This part is the turning output of a robot arm's joint drive. It takes torque from a strain wave gear's cup and passes it to the limb: 24 N m continuously, 54 N m at peak, both ways. We need 8,000 a year.

Measure from the output face, z = 0, going back into the drive.
- Limb plate, on z = 0: bore 14 H7, six M4 screws on a 22 mm circle, one 3 mm dowel on the same circle, midway between two screws.
- Crossed roller bearing: inner ring bore 30 mm, from z = 3 to 13. A loose ring fills z = 0 to 3 and is clamped by the limb; shim foils set the clamp.
- Gear cup: its boss lies on z = 14, outside diameter 27.5, bore 10, 3 mm thick, six M5 × 10 screws on a 19 mm circle.
- An 8 mm cable tube is glued through the middle and turns with the part.

The inside is greased and sealed.

Everything lies on one axis, so I turn the flange from 7075-T6 and drill and tap both faces. It is 18 mm long over its two pilots.

The journal is 30.01 mm, a light press in the bearing. A 34 mm collar, 1 mm thick, stops the inner ring at z = 13; the limb clamps it from the other side. Loose ring and bearing only just reach the output face, 3 + 10 = 13 mm, so the shims must bring the loose ring slightly proud of it. Pilots of 13.98 and 9.98 mm, each 2 mm long, centre the limb and the cup. The bore is 8.04 mm, which leaves a glue gap round the tube.

Torque passes by friction. At the cup, 54 / (6 × 0.0095) = 950 N a screw needs about 9.5 kN of preload at a greasy face's friction of 0.1, which is why the threads are 7.5 mm deep. The screws must be class 12.9, which gives about 12 kN; class 8.8 gives only 7 kN and would slip at 40 N m. At the limb, 54 / (6 × 0.011) = 820 N a screw needs 5.5 kN at a friction of 0.15, so that face must be wiped free of grease. These M4 screws must be class 12.9 too, which gives about 7.5 kN; class 8.8 gives only 4.4 kN and would slip at 44 N m.

The two sets of threads overlap in depth: M4 goes in 9.5 mm from the front, M5 7.5 mm from the back. I turn one circle 30° against the other, which leaves 1 mm between them.

The part in FreeCAD (millimetres):

```python
"""Arm output flange."""

import math
import FreeCAD as App
import Part
from FreeCAD import Vector

Z = Vector(0, 0, 1)
JOURNAL = 0.01  # a shaft is so much over its bearing's bore, k5
SLIP = 0.02  # a pilot is so much under its bore, H7/g6
BOND = 0.04  # glue gap on the diameter
LEAD = 0.5  # lead-in chamfer
PITCH = {2: 0.4, 2.5: 0.45, 3: 0.5, 4: 0.7, 5: 0.8, 6: 1, 8: 1.25}

BEARING_FRONT, SPIGOT, CUP_FRONT = 3, 2, 14
DOWEL = 3

# The output face is z = 0; depths count back from there.
bearing = (30, 55, 10)
bearing_back = BEARING_FRONT + bearing[2]
out_pcd, out_screw = 22, 4
spigot, tube = 14, 8
boss_pcd, boss_screw, boss_bore = 19, 5, 10


def polar(radius, angle):
    return radius * math.cos(math.radians(angle)), radius * math.sin(math.radians(angle))


def circle_of(pcd, count, start=0, z=0):
    """Points of a bolt circle."""
    return [Vector(*polar(pcd / 2, start + 360 * k / count), z) for k in range(count)]


def turn(*points):
    """Revolves corners (diameter, z) or (diameter, z, chamfer) about z."""
    tips, profile = [Vector(p[0] / 2, 0, p[1]) for p in points], []
    for k, p in enumerate(points):
        if len(p) > 2:
            for j in (k - 1, (k + 1) % len(tips)):
                profile.append(tips[k] + (tips[j] - tips[k]).normalize() * p[2])
        else:
            profile.append(tips[k])
    face = Part.Face(Part.makePolygon(profile + profile[:1]))
    return face.revolve(Vector(0, 0, 0), Z, 360)


def tapped(m, points, into, depth):
    """Thread and core hole at each point."""
    holes = []
    for p in points:
        holes.append(Part.makeCylinder(m / 2, depth, p, into))
        holes.append(Part.makeCylinder((m - PITCH[m]) / 2, depth + 2 * PITCH[m], p, into))
    return holes


def reamed(d, points, into, depth):
    """Reamed hole and its pilot hole at each point."""
    holes = []
    for p in points:
        holes.append(Part.makeCylinder(d / 2, depth, p, into))
        holes.append(Part.makeCylinder((d - 0.2) / 2, depth + 0.6, p, into))
    return holes


def output_threads():
    return tapped(out_screw, circle_of(out_pcd, 6), -Z, 2 * out_screw + 1.5)


def output_dowel():
    return reamed(DOWEL, [Vector(0, out_pcd / 2, 0)], -Z, 3)


def make_output_flange():
    """The cup's six M5 screws, class 12.9 at 12 kN each, hold 68 N m by friction on a greasy face. z points out to the limb, so depths into the drive are negative."""
    journal, bore = bearing[0], tube + BOND
    flange = turn(
        (bore, SPIGOT, 0.3),
        (spigot - SLIP, SPIGOT, LEAD),
        (spigot - SLIP, 0),
        (journal + JOURNAL, 0, LEAD),
        (journal + JOURNAL, -bearing_back),
        (journal + 4, -bearing_back),
        (journal + 4, -CUP_FRONT),
        (boss_bore - SLIP, -CUP_FRONT),
        (boss_bore - SLIP, -CUP_FRONT - 2, 0.3),
        (bore, -CUP_FRONT - 2, 0.3),
    )
    cup_threads = tapped(boss_screw, circle_of(boss_pcd, 6, 30, -CUP_FRONT), Z, 7.5)
    return flange.cut(output_threads() + output_dowel() + cup_threads).removeSplitter()


result = make_output_flange()
Part.show(result)
```
